Job: carry the rear axle of a garden dump cart below its plastic tray. When the tray tips, this part turns with it.

Datum is the axle's centre on the cart's middle plane, z up.
- The underside of the tray floor is at z = 163 and 340 mm wide. Five hollow ribs, open below, run lengthwise in it at y = 0, ±52 and ±104; the valleys between them are flat. Two M8 bolts come down through the valleys at y = ±78, in line above the axle.
- The axle is a 15.875 mm steel bar that runs right across. It must not turn or slide in this part.
- Two struts sit on the axle with their inner faces at y = ±137.5, against this part. They take all fore-and-aft forces.

The floor brings down 1,380 N, spread over its width, and each wheel carries half of it, with its middle at y = ±195. Rainwater will run in at the bolts and must be able to leave. We build 100,000 carts a year with one of these in each.

One bent tube does the job of a beam and two legs. I choose 25 × 1.5 mm tube in S235 with its legs at y = ±125, so that their outer faces meet the struts at 137.5 mm. The top lies flat under the floor.

The floor bears only on the straight of the top, as the bends drop away from it. Taking the load as even over those 174 mm, the moment at the bolts is 32 Nm. The 9 mm holes leave about 345 mm³ there, which gives 93 MPa, two fifths of yield.

The bends have a 38 mm centreline radius and start at y = 87, so the bolt holes stay in the straight. The legs are cross-drilled 16.25 mm for the axle and run on 18 mm below its centre. From the weight alone, each wall bears on the bar with 690/(15.9 × 1.5 × 2) = 14 MPa; the weld also passes part of the wheel's 48 Nm into the legs, which is still to be tested. The ends stay open to drain.

The tube is bent, drilled, welded to the axle and powder coated, with the axle's ends masked. It has no crush sleeves, so the floor bolts may only be drawn snug.

The model, in CadQuery:

```python
"""Rear hoop. The legs stay open below, to drain what runs in at the bolts.

The origin is the middle of the top's centreline, 150.5 mm above the axle's centre.
AXLE_Z, FLOOR_Z and REAR_HOOP_Z are heights above the ground.
"""

import cadquery as cq

TYRE_D = 254
AXLE_Z = TYRE_D / 2
FLOOR_Z = 290
BOLT_HOLE = 9
RIB_PITCH = 52
VALLEY_Y = 1.5 * RIB_PITCH
TUBE_D = 25
REAR_WALL = 1.5
HOOP_R = 38
REAR_HOOP_Z = FLOOR_Z - TUBE_D / 2
REAR_LEG_Y, REAR_LEG_PAST = 125, 18
AXLE_HOLE = 16.25

drop = REAR_HOOP_Z - AXLE_Z + REAR_LEG_PAST

path = (
    cq.Workplane("YZ")
    .moveTo(-REAR_LEG_Y, -drop)
    .lineTo(-REAR_LEG_Y, -HOOP_R)
    .tangentArcPoint((-REAR_LEG_Y + HOOP_R, 0), relative=False)
    .lineTo(REAR_LEG_Y - HOOP_R, 0)
    .tangentArcPoint((REAR_LEG_Y, -HOOP_R), relative=False)
    .lineTo(REAR_LEG_Y, -drop)
)

tube = (
    cq.Workplane("XY", origin=(0, -REAR_LEG_Y, -drop))
    .circle(TUBE_D / 2)
    .circle(TUBE_D / 2 - REAR_WALL)
    .sweep(path)
)

bolt_holes = (
    cq.Workplane("XY")
    .pushPoints([(0, -VALLEY_Y), (0, VALLEY_Y)])
    .circle(BOLT_HOLE / 2)
    .extrude(TUBE_D / 2 + 1, both=True)
)

axle_hole = (
    cq.Workplane("XZ", origin=(0, 0, AXLE_Z - REAR_HOOP_Z))
    .circle(AXLE_HOLE / 2)
    .extrude(REAR_LEG_Y + TUBE_D, both=True)
)

result = tube.cut(bolt_holes).cut(axle_hole)
```
